Under each motor of a spraying drone hangs a spray nozzle on an 18 mm tube, and this part joins that tube to the finned cover above it. The cover offers a flat pad 43 mm across with four M3 threads on a 35 mm circle; measured down from the pad, the tube's end stands at 3 mm, and a 4.2 mm cross hole in the tube at 12 mm is there for an M4 set screw. Tube and nozzle weigh about 65 g, but the joint must not work loose through vibration at up to 4,200 rpm, in running pesticide, on 1,200 pieces a year.

The weight is trivial, so shape follows the screws and the need to stay tight. All faces but the screw holes are round, so I turn the part from 6061-T6 bar, part it off and drill it in a jig.

A 3 mm flange covers the 43 mm pad and takes the four M3 screws. Below it the barrel starts at 28.4 mm, which just clears their heads, and tapers to 25. The bore is 18.06 mm and holds 16 mm of tube, a close fit for adhesive. It ends at a shoulder that sets the tube's height, with a 12 mm hole above.

The set screw has 4.2 mm of thread in the barrel's wall. It enters the tube's cross hole, so the nozzle can neither turn nor drop even if the adhesive fails. In that hole it has nothing to tighten against, so thread lock must keep it from backing out; the four M3 screws get thread lock too.

The part in FreeCAD (millimetres):

```python
"""Stem adapter."""

from math import cos, radians, sin

import FreeCAD as App
import Part
from FreeCAD import Vector

ADAPTER_CIRCLE = 35
ADAPTER_D = 43
ADAPTER_H = 19
STEM_D = 18
SET_SCREW_Z = -12
CLEAR = {3: 3.4, 4: 4.5, 5: 5.5, 6: 6.6}  # clearance holes


def polar(diameter, count, start=0):
    return [(diameter / 2 * cos(radians(start + 360 * k / count)), diameter / 2 * sin(radians(start + 360 * k / count))) for k in range(count)]


def revolved(corners):
    """A solid of revolution about z from (radius, z) corners."""
    points = [Vector(r, 0, z) for r, z in corners]
    face = Part.Face(Part.makePolygon(points + points[:1]))
    return face.revolve(Vector(0, 0, 0), Vector(0, 0, 1), 360)


ADAPTER_SCREWS = polar(ADAPTER_CIRCLE, 4, 45)


def adapter_section():
    """Outside and bore, from the stem's end."""
    r = STEM_D / 2 + 0.03
    return ([(12.5, -ADAPTER_H), (14.2, -3), (ADAPTER_D / 2, -3), (ADAPTER_D / 2, 0)], [(r + 0.5, -ADAPTER_H), (r, 0.5 - ADAPTER_H), (r, -3), (6, -3), (6, 0)])


outside, bore = adapter_section()
adapter = revolved(outside + bore[::-1])
screws = [Part.makeCylinder(CLEAR[3] / 2, ADAPTER_H + 2, Vector(x, y, -ADAPTER_H - 1)) for x, y in ADAPTER_SCREWS]
set_screw = Part.makeCylinder(4 / 2, 20, Vector(20, 0, SET_SCREW_Z), Vector(-1, 0, 0))
adapter = adapter.cut(screws + [set_screw])

result = adapter
Part.show(result)
```
